- Supports one end of the scrubbing brush under a pool cleaner. The brush has an 8 mm stainless shaft and turns at 180 rpm in gritty water.
- Datum: the shaft's axis, and distance outward from the machine's centre plane.
- The brush's soft sleeves end at 140 mm.
- At 152 mm the shaft carries either a gear hub 13 mm across or a 12 mm washer with its screw head.
- Side plate: 3 mm thick, inner face at 156 mm, with an 18.8 mm hole whose rim stands 1 mm proud on the outside. A boss for a 3.5 mm thread-forming screw lies 19.5 mm from the axis.
- The bush goes in from inside the machine, where a tunnel leaves 26.5 mm to either side of the axis.
- Radial load: up to 133 N when the brush jams.
- 80,000 a year.

The bearing has to sit inside the plate, between the brush's end at 140 mm and the hub at 152 mm. So the part is a stepped sleeve in moulded acetal, which runs wet on stainless steel.

Its bearing length runs from 141.5 to 151.5 mm. At 133 N on 8 × 10 mm the pressure is 1.7 MPa, and only in a jam. The bore opens from 8.2 to 8.4 mm, for grit and for draft.

Outside that, a 14 mm cup takes the hub or the washer, with 0.5 mm between its floor and the hub. The two cup floors together keep the brush from drifting sideways.

An 18.6 mm spigot centres the bush in the plate. A 2.5 mm flange lies against the plate's inner face, and a 9 mm wide tab reaches the screw. The tab ends 24 mm from the axis, inside the tunnel.

The model, in build123d:

```python
"""Brush bush. Goes into the side plate from inside, and is screwed to it by a tab on +X; the gear's hub or a washer lies in its cup."""

from build123d import *

WALL = 2.5
SMALL_CLEAR_D = 3.9
SHAFT_D = 8
MIDDLE_SLEEVE_L = 70
BUSH_TAB = 19.5
BRUSH_HUB_Y = 152
BRUSH_SEAT_D = 18.8
TUB_Y = 156
PLATE_T = 3
PLATE_Y = TUB_Y + PLATE_T


def turned(profile):
    """A solid of revolution about Z from (r, z) corners."""
    with BuildPart() as part:
        with BuildSketch(Plane.XZ):
            Polygon(*profile, align=None)
        revolve(axis=Axis.Z)
    return part.part


bore, tip, floor, flange, seat = SHAFT_D / 2 + 0.1, 2 * MIDDLE_SLEEVE_L + 1.5, BRUSH_HUB_Y - 0.5, TUB_Y - WALL, BRUSH_SEAT_D / 2 - 0.1
with BuildPart() as bush:
    with BuildSketch(Plane.XY.offset(flange)):
        Circle(10.5)
        SlotCenterPoint((BUSH_TAB / 2, 0), (BUSH_TAB, 0), 9)
        with Locations((BUSH_TAB, 0)):
            Circle(SMALL_CLEAR_D / 2, mode=Mode.SUBTRACT)
    extrude(amount=WALL)
    add(turned([(0, tip), (6.3, tip), (6.4, floor - WALL), (seat - 0.1, floor - WALL), (seat, flange), (seat, TUB_Y), (seat - 0.05, PLATE_Y - 0.5), (seat - 0.5, PLATE_Y), (0, PLATE_Y)]))
    add(turned([(0, tip), (bore + 0.5, tip), (bore, tip + 0.5), (bore + 0.1, floor), (7, floor), (7.1, PLATE_Y), (0, PLATE_Y)]), mode=Mode.SUBTRACT)

result = bush.part
```
